In a robot arm, small servo motors drive toothed belts, and each motor needs a mount that lets a fitter tension the belt by sliding it. From the motor's axis, with x along the belt, the motor has a 40 mm square flange, a pilot 30 mm across and 2.5 mm high and 4.5 mm holes for M4 on a 46 mm circle at 45°; its pulley begins 6 mm above the flange. The aluminium frame has a window 46 mm wide across the belt, with M4 threads at x = ±10 mm, y = ±28 mm, at the tighter of the two places in a recess of 52 × 74 mm, and the motor's peak of 1 N·m acts on a pulley of 11.9 mm pitch radius. Two go into each arm, 3,000 a year.

The belt pulls with 1 / 0.0119 = 84 N at peak, plus its tension. Four M4 screws at a modest 2 kN each, with a friction of 0.15, hold 1.2 kN, so plain slots can hold the setting without a jacking screw.

The slots are 9 mm long and 4.5 mm wide, which lets the motor move 2.5 mm each way on its 4 mm screws. The plate is 44 mm along the belt, so it has 4 mm to spare at each end of the recess. Its 70 mm length spans the window and rests 12 mm on either side.

The motor is screwed up from behind into four M4 threads. Steel 4 mm thick gives nearly six turns of thread and still leaves 2 mm below the pulley. A 30.3 mm hole centres the pilot.

Outline, slots and centre hole are laser cut. The threads are drilled and tapped in a jig, and zinc keeps off rust.

The model, in build123d:

```python
"""Motor plate."""

import math
from collections import namedtuple
from build123d import *

Side = namedtuple("Side", "plane out")
Motor = namedtuple("Motor", "square corner flange pcd bolt pilot pilot_l shaft shaft_l key stator brake_d brake encoder_d encoder plug")
ACROSS = {"X": Plane.YZ, "Y": Plane.XZ, "Z": Plane.XY}
CLEAR = {3: 3.4, 4: 4.5, 5: 5.5, 6: 6.6, 8: 9, 10: 11, 12: 13.5, 14: 15, 16: 18}


def across(axis, level):
    return ACROSS[axis].offset(-level if axis == "Y" else level)


def side(way, level):
    """The face that looks along way ("+X" ... "-Z") at that coordinate."""
    return Side(across(way[1], level), Vector(*[int(way[0] + "1") * (a == way[1]) for a in "XYZ"]))


def ring(pcd, count, start=0, centre=(0, 0)):
    angles = [math.radians(start + 360 * k / count) for k in range(count)]
    return [(centre[0] + pcd / 2 * math.cos(a), centre[1] + pcd / 2 * math.sin(a)) for a in angles]


def four(u, v, centre=(0, 0)):
    return [(centre[0] + a * u, centre[1] + b * v) for a, b in ((1, 1), (-1, 1), (-1, -1), (1, -1))]


def oblong(u0, v0, u1, v1, r=0):
    return [(u0, v0, r), (u1, v0, r), (u1, v1, r), (u0, v1, r)]


WRIST_MOTOR = Motor(40, 54, 6, 46, 4, 30, 2.5, 8, 25, 3, 64, 38, 30, 36, 20, 8)  # 150 W, for the arm's fourth and fifth joints
MOTOR_PLATE, MOTOR_PLATE_T, MOTOR_PLATE_SLOTS, SLOT_L = oblong(-22, -35, 22, 35, 4), 4, four(10, 28), 9


def corners(points):
    """For each corner of an outline: where its round begins, its middle and where it ends; a sharp corner is one point."""
    out = []
    for before, here, after in zip([points[-1], *points], points, [*points[1:], points[0]]):
        p, radius = Vector(*here[:2]), here[2] if len(here) > 2 else 0
        if not radius:
            out.append([p])
            continue
        a, b = (Vector(*before[:2]) - p).normalized(), (Vector(*after[:2]) - p).normalized()
        half = math.radians(a.get_angle(b)) / 2
        out.append([p + a * (radius / math.tan(half)), p + (a + b).normalized() * (radius / math.sin(half) - radius),
                    p + b * (radius / math.tan(half))])
    return out


def outline(points, plane=Plane.XY):
    rounds, edges = corners(points), []
    for here, after in zip(rounds, [*rounds[1:], rounds[0]]):
        if len(here) == 3:
            edges.append(Edge.make_three_point_arc(*here))
        if (after[0] - here[-1]).length > 1e-6:
            edges.append(Edge.make_line(here[-1], after[0]))
    return plane * Face(Wire(edges))


def prism(axis, points, start, end, mode=Mode.ADD):
    extrude(outline(points, across(axis, start)), end - start, dir=side("+" + axis, 0).out, mode=mode)


with BuildPart() as plate:
    prism("Z", MOTOR_PLATE, 0, MOTOR_PLATE_T)
    with BuildSketch():
        Circle(WRIST_MOTOR.pilot / 2 + 0.15)
        with Locations(*MOTOR_PLATE_SLOTS):
            SlotOverall(SLOT_L, CLEAR[4])
        with Locations(*ring(WRIST_MOTOR.pcd, 4, 45)):
            Circle(WRIST_MOTOR.bolt / 2)
    extrude(amount=MOTOR_PLATE_T, mode=Mode.SUBTRACT)

result = plate.part
```
